A camera hoop tilts between a motor on one side and an undriven bearing point on the other. This is the stub that carries the hoop at the bearing point. One per drone, 1,000 a year.

From the hoop's outer face, outward along the tilt axis:

- The hoop's wall is 4 mm thick and has a 7 mm hole. An M4 x 8 screw with a nylon locking patch and a 0.8 mm washer can come from inside the hoop.
- A 10 x 19 x 5 mm ball bearing sits from 4 to 9 mm. Its inner ring is 12.9 mm across at the face and turns with the hoop. The outer ring floats endways in its housing.
- The housing is clear up to 17 mm.

The hoop and camera weigh about 0.9 kg, half of it borne here; landings reach 2 g. The stub must not work loose or rattle, since any play shows in the picture.

The load is only 0.45 kg x 2 g, about 9 N, so this part is about fit. I turn it from 6061.

A 6.95 mm spigot centres the stub in the hoop. It is 3.5 mm long in a 4 mm wall, so the M4 screw clamps the hoop between washer and collar and doesn't bottom on the spigot. The screw's patch keeps it from shaking loose, but it also drags the round stub along while the screw is driven. The thread runs right through, so an M4 x 6 screw seated in the outer end holds the stub meanwhile; it comes out again before the housing goes on. The two screws' tips stay 0.8 mm apart.

The collar is 12.5 mm across and 4 mm long. It sets the bearing's distance from the hoop and touches only the inner ring.

The journal is 10 mm across, made at size or up to 0.01 mm over, so the ring is a light press fit without play. It is 6 mm long and ends 1 mm past the bearing, with a chamfer to start the ring. Nothing holds the bearing outward, because its outer ring floats.

The part in build123d (millimetres):

```python
"""Idler axle."""

from build123d import *

AXLE_SEAT = 7
AXLE_OUTSIDE = [(AXLE_SEAT - 0.65, -3.5), (AXLE_SEAT - 0.05, -3.2), (AXLE_SEAT - 0.05, 0), (12.5, 0), (12.5, 4), (10, 4), (10, 9.7), (9.4, 10)]


def half_section(outside, inside=()):
    """Half the section of a turned piece, from diameters and heights."""
    points = [*outside, *(inside[::-1] if inside else [])]
    if not inside or inside[-1][1] < outside[-1][1]:
        points.insert(len(outside), (0, outside[-1][1]))
    if not inside or inside[0][1] > outside[0][1]:
        points.append((0, outside[0][1]))
    return Face(Wire.make_polygon([(d / 2, 0, z) for d, z in points]))


with BuildPart() as axle:
    revolve(half_section(AXLE_OUTSIDE), Axis.Z)
    Hole(4 / 2)

result = axle.part
```
